- The rotating end plate of a drone's outrunner motor: it joins magnet ring, shaft and propeller.
- Datum: underside of the lower bearing, on the axis; depths run downward.
- The bearing's inner ring, 8 bore and 10.6 outside, takes the thrust from this part.
- The shaft's seat is 8.03 across and pressed in.
- The magnet ring is 63.6 inside and 65.6 outside, with its lower edge at depth 5. The magnets start at depth 1.5 and clear the stator by only 0.3.
- Fixed parts above: the core down to depth 1.5, the windings to 3.7 between radii 19.5 and 28.2.
- The propeller's hub lies flat against the underside at depth 7. Two M3 screws, 11 from the axis, reach 5 in.
- 45 N of thrust upward, 1.5 N m, 4,500 rpm. Rain gets in, and the windings need air.
- 160 a year.

The 0.3 mm magnet gap decides how this is made. The 63.5 mm spigot that centres the magnet ring and the 8 mm shaft bore are turned in one chucking, so they run true to each other. The material is 7075-T6.

Thrust takes the short way: from the hub into a central boss 30 mm across and 5 mm thick, then through a 10.5 mm nose onto the bearing's inner ring. The boss also gives both M3 threads their full 5 mm.

Outside the boss the web is only 2 mm thick and clears the windings by 1.3 mm. Six windows between radii 17 and 28 let air in and water out. The six spokes between them are 6 mm wide. At 1.5 N m each bears about 9 N, which bends it with 8 MPa even if it is taken as a cantilever.

CAD program (CadQuery, mm):

```python
"""Motor bell. z points up; the underside of the lower bearing, from which depths are counted, lies at z = -50."""

import cadquery as cq

SIDES = (1, -1)
STATOR_H = 9
STATOR_Z = -42.5
TUBE_Z = STATOR_Z - STATOR_H
BEARING_ID = 8
BEARING_LOW = TUBE_Z + 1.5
BELL_D, BELL_Z, BELL_WEB, BELL_RIM, BELL_SPIGOT_D, BELL_RECESS, BELL_NOSE_D = 65.6, -57, 2, 5, 63.5, (15, 30), 10.5
BELL_SPOKES, BELL_SPOKE_W, BELL_WINDOW = 6, 6, (17, 28)
HUB_EAR = 11


def spoke_windows(radii, spokes, spoke_w, corner, z, height):
    windows = cq.Workplane("XY", origin=(0, 0, z)).circle(radii[1]).circle(radii[0]).extrude(height)
    spoke = (
        cq.Workplane("XY", origin=(radii[1], 0, z))
        .rect(2 * radii[1], spoke_w)
        .extrude(height)
    )
    for i in range(spokes):
        windows = windows.cut(spoke.rotate((0, 0, 0), (0, 0, 1), i * 360 / spokes))
    return windows.edges("|Z").fillet(corner)


BELL_PROFILE = [(BELL_D, BELL_Z), (BELL_D, BELL_Z + BELL_WEB), (BELL_SPIGOT_D, BELL_Z + BELL_WEB), (BELL_SPIGOT_D, BELL_Z + BELL_RIM - 0.4),
                (BELL_SPIGOT_D - 0.8, BELL_Z + BELL_RIM), (BELL_NOSE_D, BELL_Z + BELL_RIM), (BELL_NOSE_D, BEARING_LOW)]


def turned(profile):
    """A solid about z whose outside runs through (diameter, z)."""
    points = [(0, profile[0][1]), *[(d / 2, z) for d, z in profile], (0, profile[-1][1])]
    return cq.Workplane("XZ").polyline(points).close().revolve(360, (0, 0), (0, 1))


recess = (
    cq.Workplane("XY", origin=(0, 0, BELL_Z + BELL_WEB))
    .circle(BELL_RECESS[1])
    .circle(BELL_RECESS[0])
    .extrude(BELL_RIM)
)

bell = (
    turned(BELL_PROFILE)
    .cut(recess)
    .cut(spoke_windows(BELL_WINDOW, BELL_SPOKES, BELL_SPOKE_W, 2.5, BELL_Z, BELL_WEB))
    .faces("<Z")
    .workplane(origin=(0, 0, 0))
    .hole(BEARING_ID)
    .faces("<Z")
    .workplane(origin=(0, 0, 0))
    .pushPoints([(0, s * HUB_EAR) for s in SIDES])
    .hole(3)
)

result = bell
```
